Three identical contacts link a slide-in 18 V pack to a mower's wiring, 90,000 a year. Each stands in the plastic end wall of the battery bay. The wall is 2.5 mm thick and has a slot of 0.8 x 5.4 mm for it.

Measure from the wall's inner face. On the pack's side, the pack's slot begins at 0.3 mm; it is 0.84 mm wide and 18 mm deep, and closes 3.3 mm to one side of the contact's centre line. Where the pack meets the contacts' tips, the bay's guides leave it 0.43 mm of play to either side, across the slot's width. Behind the wall, the lead carries a standard push-on receptacle for a 4.8 x 0.8 mm tab.

The circuit is fused at 10 A. Sliding the pack in or out loads each contact with up to 10 N. Damp air reaches it. It has to stay put in the wall for the mower's life.

One flat piece can be blade, neck and tab at once, so I blank it from 0.8 mm brass and tin it against damp air. There are no bends and no joint within it.

The blade is 6.4 mm wide and 14 mm long. Its tip tapers in width, and both its faces are coined down to a 0.2 mm edge over the last 1.5 mm. A square 0.8 mm edge would have 0.02 mm to spare on each side of the pack's slot, against 0.43 mm of play; the coined one enters up to 0.32 mm off centre. I coin the strip before the outline is blanked, which trims off the brass that is squeezed out. The tip can't cover all of the play, since even a knife edge would enter only up to 0.42 mm off centre. So I ask the bay's designer to bring the guides closer, and to run them parallel from the contacts' tips to the wall with 0.15 mm of play on each side. That leaves 0.17 mm for the moulding errors of bay and pack. With the guides as they are, a pack that stands more than 0.32 mm off centre still butts against the tip. The neck is 5.4 mm wide and fills the wall's slot, so the blade's shoulders, 0.5 mm on each side, rest on the wall and take the push of the pack. Against the pull, the neck's end is staked out to 6.3 mm behind the wall.

The tab is 4.8 mm wide, narrow enough to pass the slot during assembly. Its 1.6 mm hole catches the receptacle's dimple. Apart from the coined tip, that is the tightest section: 3.2 x 0.8 mm carries 10 A at about 4 A/mm².

The part in CadQuery (millimetres):

```python
"""Battery terminal. The end of its neck is staked over behind the wall."""

import cadquery as cq

WALL = 2.5
TERMINAL_NECK = 5.4

lugs = [(-WALL - 0.6, 2.4), (-WALL - 0.6, 3.15), (-WALL, 3.15), (-WALL, TERMINAL_NECK / 2)]

half = [(-11, 1.8), (-10.2, 2.4), *lugs, (0, TERMINAL_NECK / 2), (0, 3.2), (12.5, 3.2), (14, 1.7)]
blade = (
    cq.Workplane("XY")
    .polyline([(x, -y) for x, y in half] + half[::-1])
    .close()
    .moveTo(-7.6, 0)
    .circle(1.6 / 2)
    .extrude(0.8)
)
# both faces of the tip are coined to a 0.2 edge over the last 1.5, so that it finds the pack's slot
for bevel in ([(11.5, 1), (15, 0.3), (15, 1)], [(11.5, -0.2), (15, -0.2), (15, 0.5)]):
    blade = blade.cut(cq.Workplane("XZ").polyline(bevel).close().extrude(4, both=True))

result = blade
```
